We need 20 drive wheels a year for a half-kilogram indoor robot, each carrying up to 2 N and taking a servo's 0.35 N m stall. The wheel goes on a round servo horn 22 in diameter and 2 thick; from the centre of the horn's outer face, a pilot ring 8 in diameter stands out 1.2, four holes lie on a 14 mm circle for screws from behind, and the central M3 screw, with a 5.6 mm head, must be reachable from outside with the wheel in place. It wears a flat-cut rubber ring of 62.4 bore, 70 outside and 6 wide, stretched on by hand; nothing but the screws' heads may stand behind the horn's back, and 14 mm is free outboard of its face.

Twenty a year is printer work, in PETG, with the outer face on the bed. The hub, rim and horn recess then all build upward without support.

The tyre's seat is 64 across, so the rubber is stretched by 1.6 and grips. A lip 0.6 high on each side keeps it from walking off. Their inner sides slope at 45 degrees, which prints cleanly.

The horn sits in a recess 22.5 wide and 2 deep, flush with the wheel's back, and its pilot centres the wheel in an 8.3 bore. That bore runs right through, so the central screw can be driven from outside. Four 1.8 holes take tapping screws through the horn. At stall each carries 0.35 / (4 x 0.007) = 12.5 N.

The hub is 26 across and the rim wall 2.5 thick. A 2 mm web joins them, with a raised ring 3 high. The whole wheel is 8 wide.

CAD program (build123d, mm):

```python
"""Wheel. The outer face is at z = 0; the horn sits in the hub from the other side."""

import math
from build123d import *

TAPPING_PILOT = 1.8
HORN_D = 22
HORN_PCD = 14
HORN_PILOT = 8
WHEEL_W = 8
TYRE_SEAT, TYRE_W = 64, 6
RIM_BORE, RIM_LIP, WEB_T = 59, 0.6, 2
RIB_D, RIB_W, RIB_H = 46, 1.6, 3
HUB_D, HORN_RECESS = 26, 2


def polar(radius, degrees):
    return radius * math.cos(math.radians(degrees)), radius * math.sin(math.radians(degrees))


def circle_of(diameter, count, start=0):
    return [polar(diameter / 2, start + k * 360 / count) for k in range(count)]


def turned(*profile):
    """A solid of revolution about z, through (radius, z) corners."""
    with BuildPart() as body:
        with BuildSketch(Plane.XZ):
            Polygon(*profile, align=None)
        revolve(axis=Axis.Z)
    return body.part


seat, land, floor = TYRE_SEAT / 2, (WHEEL_W - TYRE_W) / 2, WHEEL_W - HORN_RECESS
pilot, recess = HORN_PILOT / 2 + 0.15, HORN_D / 2 + 0.25
with BuildPart() as wheel:
    add(turned((pilot, 0), (seat + RIM_LIP, 0), (seat + RIM_LIP, land - RIM_LIP), (seat, land), (seat, WHEEL_W - land), (seat + RIM_LIP, WHEEL_W - land + RIM_LIP), (seat + RIM_LIP, WHEEL_W),
               (RIM_BORE / 2, WHEEL_W), (RIM_BORE / 2, WEB_T + 1), (RIM_BORE / 2 - 1, WEB_T), (HUB_D / 2 + 1, WEB_T), (HUB_D / 2, WEB_T + 1), (HUB_D / 2, WHEEL_W),
               (recess + 0.4, WHEEL_W), (recess, WHEEL_W - 0.4), (recess, floor), (pilot + 0.3, floor), (pilot, floor - 0.3)))
    with BuildSketch(Plane.XY.offset(WEB_T)):
        Circle((RIB_D + RIB_W) / 2)
        Circle((RIB_D - RIB_W) / 2, mode=Mode.SUBTRACT)
    extrude(amount=RIB_H)
    with Locations(*circle_of(HORN_PCD, 4)):
        Hole(TAPPING_PILOT / 2)

result = wheel.part
```
